A pneumatic gripper needs a cover over its levers and guides, with the jaws reaching out through its end. Heights count from the seam with the housing.

- Housing: 88 × 45 mm at the seam; the cover should look flush with it.
- Locating band on the housing: 86 × 41.6 mm, 5 mm high. Each broad side carries a barb 60 mm long and 0.8 mm proud, between heights 3 and 5; its ramp slopes at 30 degrees to the height, its back at 60.
- Inside: cheeks of 85.2 × 41 mm up to 35.5; rails 85 mm long up to 38.5; screw heads up to 42.5; jaw feet up to 42.7.
- Jaw necks: 20 mm thick, passing through the end between 16 and 42 mm from the centre on each side.
- Above the end the jaws overhang from height 46.2. These blocks are 20 mm thick too and, with the jaws closed, reach from 16 to 42.5 mm from the centre on each side; the cover must pass over them.
- It goes on and comes off by hand, at 10 to 60 °C, dry or humid.
- The mould may have no slides. 3,000 a year.

Snapping over barbs calls for a tough plastic, so I mould it in PA6. The tool opens along the height, with 0.5 degree of draft. Starting 88.4 mm wide at the rim, the sides stay within about 0.4 mm of the housing's.

The end has two windows, 20.6 mm wide, with a 26 mm bridge between them. Core and cavity meet in the windows, so no slide is needed. The gate sits in a dimple on the sunk bridge, so its stub ends level with the end face, clear of the jaws.

At 45 mm high the cap leaves 1.2 mm under the overhanging jaws, room for moist polyamide to swell. Side walls are 1 mm, because the cap must slip over the closed jaws, which reach out to 42.5 mm, with 0.3 mm to spare; the broad walls are 1.5 mm.

Those broad walls spring out 0.6 mm each over the barbs. The catching grooves are undercuts, so they are milled after moulding, and leave 0.7 mm of wall.

CAD program (OpenSCAD, mm):

```openscad
// Cap.

$fn = 96;

BODY_W = 88;
BODY_T = 45;
CAP_L = 45;
EDGE = 0.5;  // edge breaks
REGISTER_T = 41.6;
CAP_W = BODY_W + 0.4;  // drafted, so flush with the body within 0.4
CAP_DRAFT = 0.5;
CAP_CORNER = 1;
CAP_SIDE = 1;
CAP_WALL = 1.5;  // broad walls
CAP_END = 1.8;  // end wall
CAP_INNER_R = 0.5;  // inside corners
BRIDGE_W = 26;
WINDOW_T = 20.6;
BRIDGE_SINK = 0.3;
DIMPLE_D = 10;
DIMPLE_DEPTH = 0.4;
GATE_D = 3.5;
BARB_L = 60;  // a barb on each side of the register
BARB_H = 0.8;
BARB_Z = 3;
CATCH_L = BARB_L + 2;  // grooves for the barbs, cut after moulding
CATCH_W = 3;
CATCH_R = 10;
CATCH_Y = REGISTER_T / 2 + BARB_H + 0.15;
CATCH_Z = BARB_Z + 0.1;
EPS = 0.01;

// A drafted block with round corners and a fillet r around its top.
// Its sides run on below z = 0 by the given length.
module drafted_block(width, thickness, height, r, below = 0) {
    steps = 16;
    arc_x = CAP_CORNER - (height - r) * tan(CAP_DRAFT) - r / cos(CAP_DRAFT);
    hull()
        for (x = [-1, 1], y = [-1, 1])
            translate([x * (width / 2 - CAP_CORNER), y * (thickness / 2 - CAP_CORNER), 0])
                rotate_extrude()
                    polygon(concat(
                        [[0, -below], [CAP_CORNER + below * tan(CAP_DRAFT), -below]],
                        [for (i = [0:steps])
                            let (a = CAP_DRAFT + (90 - CAP_DRAFT) * i / steps)
                            [arc_x + r * cos(a), height - r + r * sin(a)]],
                        [[0, height]]
                    ));
}

// The room inside the cap; it runs out through the end as two windows, flush with the side walls.
module cap_core() {
    side = CAP_W / 2 - CAP_SIDE;
    depth = CAP_L - CAP_END;
    top = CAP_L + EPS;
    narrow = side - top * tan(CAP_DRAFT);
    drafted_block(2 * side, BODY_T - 2 * CAP_WALL, depth, CAP_INNER_R, below = EPS);
    for (m = [0, 1])
        mirror([m, 0, 0])
            rotate([90, 0, 0])
                linear_extrude(WINDOW_T, center = true)
                    polygon([[BRIDGE_W / 2, 0], [side, 0], [narrow, top], [BRIDGE_W / 2, top]]);
}

// The hollow around the gate, a shallow cap of a large ball.
module dimple(floor_z) {
    steps = 24;
    ball = (pow(DIMPLE_D, 2) / 4 + pow(DIMPLE_DEPTH, 2)) / (2 * DIMPLE_DEPTH);
    sweep = asin(DIMPLE_D / 2 / ball);
    top = floor_z + DIMPLE_DEPTH + EPS;
    rotate_extrude()
        polygon(concat(
            [[0, floor_z]],
            [for (i = [1:steps])
                let (a = sweep * i / steps)
                [ball * sin(a), floor_z + ball * (1 - cos(a))]],
            [[DIMPLE_D / 2, top], [0, top]]
        ));
}

// The cap's outside: a drafted block with a sunk bridge, and the gate in a dimple.
module cap_skin() {
    floor_z = CAP_L - BRIDGE_SINK - DIMPLE_DEPTH;
    difference() {
        drafted_block(CAP_W, BODY_T, CAP_L, EDGE);
        translate([-BRIDGE_W / 2 - 1, -WINDOW_T / 2, CAP_L - BRIDGE_SINK])
            cube([BRIDGE_W + 2, WINDOW_T, BRIDGE_SINK + EPS]);
        dimple(floor_z);
    }
    translate([0, 0, floor_z - EPS])
        cylinder(d = GATE_D, h = CAP_L - floor_z + EPS);
}

difference() {
    cap_skin();
    cap_core();
    translate([0, 0, CATCH_Z])
        linear_extrude(CATCH_W)
            offset(r = CATCH_R)
                square([CATCH_L, 2 * (CATCH_Y - CATCH_R)], center = true);
}
```
